Lamps in a dark scanning chamber are changed through an opening in its rear cover, 660 mm wide and 470 mm high with 10 mm corner radii. Design what closes it.

The cover is flat stainless sheet. Measured from the opening's middle, it has M5 threads at 0 and ±342 mm across, 247 mm above and below. They sit in thin sheet and may be a few tenths out of place. The screws have flanged heads of 11.5 mm.

No daylight may get in, since it would spoil the camera's readings. There is no load beyond handling. The outside is wiped with wet cloths, and a technician lifts the piece off by its edges. 20 a year.

Keeping light out takes overlap more than strength. A flat plate of 708 x 518 mm laps the opening by 24 mm on every side, so light would have to travel along a closed joint. It needs no folds or seal groove.

I use 1.5 mm stainless 304 because it is wiped wet, and laser-cut it, since a flat outline needs no tool.

The six holes are 6.5 mm for M5 screws. That gives 0.75 mm of play all round for the scatter of the threads, and the 11.5 mm heads still cover the holes. They stand 12 mm in from the edge. The corners have a 10 mm radius, and the long edges are broken by 0.3 mm so that they don't cut the technician's hands.

The part in CadQuery (millimetres):

```python
"""Service lid."""

import cadquery as cq

CLEAR = {3: 3.4, 4: 4.5, 5: 5.5, 6: 6.6, 8: 9, 16: 17.5}  # ISO 273, medium
EDGE_BREAK = 0.3  # the chamfer on the panel's cut edges
COVER_T = 1.5
SERVICE_SIZE, SERVICE_LAP = (660, 470), 24  # the way in to the lamps

width, height = (size + 2 * SERVICE_LAP for size in SERVICE_SIZE)

lid = (
    cq.Workplane("XY")
    .box(width, height, COVER_T, centered=(True, True, False))
    .edges("|Z")
    .fillet(10)
    .faces("<Z or >Z")
    .edges()
    .chamfer(EDGE_BREAK)
    .faces(">Z")
    .workplane(origin=(0, 0, COVER_T))
    .rarray((SERVICE_SIZE[0] + SERVICE_LAP) / 2, SERVICE_SIZE[1] + SERVICE_LAP, 3, 2)
    .hole(CLEAR[5] + 1)
)

result = lid
```
